While the satellite sits in its dispenser, this part is pushed in and holds a switch open; on release a spring drives it out again. It runs in a stepped bore of an aluminium foot. From the foot's end face the bore is 4 mm wide to a depth of 5.65 mm, 3.1 mm to 9.75 mm, then 2 mm to the inner face at 12.25 mm. The coil spring has an outside of 2.8 mm, 0.3 mm wire and a fitted length of 7.5 mm against the 9.75 mm step. Free, the part stands 3 mm out of the foot and its tail just meets the switch lever, 13.75 mm deep. It must go flush and a little past, so that the foot takes the dispenser's push, and it must not fall out. The spring gives 2.6 N at flush. Three a year are needed, for −10 to 30 °C.

It slides in aluminium and must not rust or need plating, so I turn it from 303 stainless, which cuts cleanly at this size.

A collar 2.25 mm long fills the space in front of the spring: 9.75 less 7.5 mm. At 3.85 mm it runs freely in the 4 mm bore. It meets the shoulder after 5.65 − 2.25 = 3.4 mm, so the pin goes 0.4 mm past flush and the foot bears the push.

The stem is 1.95 mm, a close fit in the 2 mm guide, and passes the spring's 2.2 mm inside. A groove of 1.5 mm diameter starts exactly at the foot's inner face. A clip in it keeps the pin from leaving and sets the 3 mm by which the nose stands out. The tail ends 1.5 mm further on, at the lever, and tapers to 1.5 mm. The nose is 3 mm wide with a 0.4 mm chamfer. Stem, groove and collar are cut in one chucking.

The model, in CadQuery:

```python
"""Deployment pin. z = 0 is flush with the end of the foot, and +z points into the cube."""

import cadquery as cq

SIDE = 100
LENGTH = 113.5
FOOT_HIGH = (LENGTH - SIDE) / 2
PLATE = 1.5
LUG = 4
LUG_FACE = PLATE + LUG
PIN_STROKE, PIN_NOSE, PIN_BORE, PIN_COLLAR, STEM_BORE, PIN_PLAY = 3, 3, 4, 2.25, 2, 0.05
PIN_TIP, PIN_CHAMFER, COLLAR_PLAY = 1.5, 0.4, 0.15
CLIP_GROOVE, CLIP_WIDE, PIN_TAIL = 1.5, 0.45, 1.5  # seat of a DIN 6799 clip

stem, groove = (STEM_BORE - PIN_PLAY) / 2, FOOT_HIGH + LUG_FACE
pin = (
    cq.Workplane("XZ")
    .polyline([
        (0, -PIN_STROKE), (PIN_NOSE / 2, -PIN_STROKE), (PIN_NOSE / 2, 0),
        ((PIN_BORE - COLLAR_PLAY) / 2, 0), ((PIN_BORE - COLLAR_PLAY) / 2, PIN_COLLAR),
        (stem, PIN_COLLAR), (stem, groove), (CLIP_GROOVE / 2, groove),
        (CLIP_GROOVE / 2, groove + CLIP_WIDE), (stem, groove + CLIP_WIDE),
        (stem, groove + PIN_TAIL), (0, groove + PIN_TAIL),
    ])
    .close()
    .revolve(360, (0, 0, 0), (0, 1, 0))
    .faces("<Z").edges().chamfer(PIN_CHAMFER)
    .faces(">Z").edges().chamfer(stem - PIN_TIP / 2)
)

result = pin
```
